Each of a reactor's two dished heads needs a rim that closes on the vessel's flange and is held by eight claws, which makes 12 rims a year. With radii from the head's axis and heights from the seal face, two seal rings press on that face at 798 and 828 mm, the head's two skins with cooling water between them stand on the back at 770 to 790 and 811 to 821, a felt disc of radius 774 lies loose with 20 mm of its edge inside the rim, and wedges of 120 x 22 x 19 mm at radius 882 meet the claws at a height of 65. Open claws, 100 mm wide and reaching in to 873, stand 11.25° beside their locked places, and the head must pass them inside a ring of radius 900; locked, each presses with 42 kN, while hydrogen with HCl touches the inside.

Claws have to pass the rim in one position and grip it in the other, so it carries eight lugs. Between them the rim ends at radius 868, 5 mm inside the claws; the lugs reach 895, 5 mm short of the ring. Each lug is 150 mm wide, which leaves 15 mm at either end of its wedge.

The rim is 50 mm thick. Even if only a lug's own width bent at the inner skin, 42 kN x 93 mm / (150 x 50² / 6 mm³) gives 62 MPa.

Seats 4 mm deep and 120.2 long take the claws' drag on the wedges, so their screws only hold them down. A rebate of radius 776 gives the felt 2 mm of play, and the bore of 760 leaves a ledge behind its edge.

I turn it from a rolled ring of 316L, for the HCl, and mill away the rim between the lugs. Seal face, rebate and seats are cut after the skins are welded on, because welding pulls the ring out of flat.

The model, in CadQuery:

```python
"""Head flange."""

import math
import cadquery as cq

SIDES = 16
FIRST_FLAT = 5
FLAT = 360 / SIDES
HEAD_T = 50
CLAW_ANGLES = [FIRST_FLAT + FLAT * k for k in range(1, SIDES, 2)]
HEAD_IN_R, HEAD_R, HEAD_LUG_R, HEAD_LUG_W = 760, 868, 895, 150
WEDGE_U = 882
WEDGE_L = 120
WEDGE_SUNK = 4
SEAT_U, SEAT_L, SEAT_CORNER = (863, 915), WEDGE_L + 0.2, 7
REBATE_R, REBATE_DEEP = 776, 20  # the brim of a felt plug lies loose in it

lugs = (
    cq.Workplane("XY")
    .polarArray(HEAD_R, 0, 360, len(CLAW_ANGLES))
    .rect(80, HEAD_LUG_W)
    .extrude(HEAD_T)
    .intersect(cq.Workplane("XY").circle(HEAD_LUG_R).extrude(HEAD_T))
)
flange = (
    cq.Workplane("XY")
    .circle(HEAD_R)
    .extrude(HEAD_T)
    .union(lugs)
    .edges("|Z")
    .filter(lambda e: math.hypot(e.Center().x, e.Center().y) < HEAD_R + 1)
    .fillet(11)
)
flange = flange.cut(cq.Workplane("XY").circle(HEAD_IN_R).extrude(HEAD_T))
flange = flange.cut(cq.Workplane("XY").circle(REBATE_R).extrude(REBATE_DEEP))

# seats that take the drag on the wedges
seats = (
    cq.Workplane("XY", origin=(0, 0, HEAD_T - WEDGE_SUNK))
    .polarArray(sum(SEAT_U) / 2, 0, 360, len(CLAW_ANGLES))
    .rect(SEAT_U[1] - SEAT_U[0], SEAT_L)
    .extrude(WEDGE_SUNK)
    .edges("|Z")
    .fillet(SEAT_CORNER)
)
holes = (
    cq.Workplane("XY", origin=(0, 0, HEAD_T - WEDGE_SUNK))
    .polarArray(WEDGE_U, 0, 360, len(CLAW_ANGLES))
    .circle(4)
    .extrude(-20)
)

result = flange.cut(seats).cut(holes)
```
